Please design the pinion for the servo motor's 1 mm ground steel shaft. It drives a titanium wheel with 52 teeth, module 0.3, shift −0.4 and 1 mm face, at a centre distance of 9.15 mm and a ratio of 52:9.

The pinion stands in a round room of 4 mm diameter. Taking the end of the motor's shaft as zero, the wheel's teeth lie between 0.35 and 1.35 mm below it, and the room ends 0.3 mm above it.

The motor gives up to 9 mN m and reverses hard; its top speed is 67,000 rpm. The pinion must not slip on the shaft. The motor's small bearings must not be loaded when it is fitted, but the shaft's far end can be supported. 3,000 a year, running in grease.

Nine teeth at module 0.3 leave little metal round the shaft: the root diameter is 2.19 mm, which gives a wall of 0.60 mm. That is enough for a plain press fit, with no key or screw to unbalance it at 67,000 rpm.

The load is light, 9 mN m / 1.35 mm = 6.7 N, so free-cutting brass C360 will do. The pinion is drilled and parted from bar. A round broach then sizes the bore to 0.985 mm H7, 0.005 to 0.015 mm tight on the shaft. The estimated grip is well above the motor's torque, but needs a slip test. The teeth are hobbed on that finished bore, so they run true to it.

A shift of +0.4 reduces undercutting. The tips are turned down to 3.45 mm, which leaves 0.27 mm to the wall. The pinion is 1.8 mm long and overlaps the wheel on both sides.

The model, in OpenSCAD:

```openscad
/*
Motor pinion. Its lower face lies at z = 0; its upper face, at z = 1.8, is flush with the end of the motor's shaft.
*/

$fn = 96;

gear_module = 0.3;
teeth = 9;
shift = 0.4;
pressure_angle = 20;
backlash = 0.02;
topping = 0.15;  // modules turned off the tips, which leaves them 0.4 module wide

pitch_d = gear_module * teeth;
tip_d = gear_module * (teeth + 2 + 2 * (shift - topping));
root_d = gear_module * (teeth - 2.5 + 2 * shift);
foot_d = root_d + gear_module;

motor_pinion_l = 1.8;
motor_shaft_d = 1;
motor_pinion_press = 0.015;
motor_pinion_bore = motor_shaft_d - motor_pinion_press;
eps = 0.01;

function polar(r, angle) = r * [cos(angle), sin(angle)];

// Points of the arc from a through b to c, without c itself
function arc(a, b, c) =
    let (
        turn = atan2(cross(b - a, c - b), (b - a) * (c - b)),
        chord = c - a,
        centre = (a + c) / 2 + [-chord.y, chord.x] / (2 * tan(turn)),
        start = a - centre,
        r = norm(start),
        from = atan2(start.y, start.x),
        steps = max(4, ceil($fn * abs(turn) / 180))
    )
    [for (k = [0 : steps - 1]) centre + polar(r, from + 2 * turn * k / steps)];

// Radius and half angle along one involute flank, from low_d up to high_d
function flank(low_d, high_d) =
    let (
        base_r = pitch_d / 2 * cos(pressure_angle),
        thickness = gear_module * (PI / 2 + 2 * shift * tan(pressure_angle)) - backlash,
        first = sqrt(max(pow(low_d / 2 / base_r, 2) - 1, 0)),
        last = sqrt(max(pow(high_d / 2 / base_r, 2) - 1, 0))
    )
    [for (k = [0 : 4])
        let (t = first + (last - first) * k / 4)
        [
            base_r * norm([1, t]),
            (thickness / pitch_d + tan(pressure_angle) - t) * 180 / PI - pressure_angle + atan(t)
        ]];

// The gear's outline with round roots and a tooth on +X
module toothed() {
    points = flank(foot_d, tip_d);
    pitch = 360 / teeth;
    foot = points[0][1];
    right = [for (p = points) polar(p[0], -p[1])];
    left = [for (p = points) polar(p[0], p[1])];

    tooth = concat(
        [polar(foot_d / 2, -foot)],
        arc(right[0], right[1], right[2]),
        arc(right[2], right[3], right[4]),
        arc(right[4], [tip_d / 2, 0], left[4]),
        arc(left[4], left[3], left[2]),
        arc(left[2], left[1], left[0]),
        [left[0]],
        arc(polar(foot_d / 2, foot), polar(root_d / 2, pitch / 2), polar(foot_d / 2, pitch - foot))
    );

    polygon([
        for (k = [0 : teeth - 1], p = tooth)
            let (c = cos(k * pitch), s = sin(k * pitch))
            [c * p.x - s * p.y, s * p.x + c * p.y]
    ]);
}

difference() {
    linear_extrude(motor_pinion_l) toothed();
    translate([0, 0, -eps])
        cylinder(d = motor_pinion_bore, h = motor_pinion_l + 2 * eps);
}
```
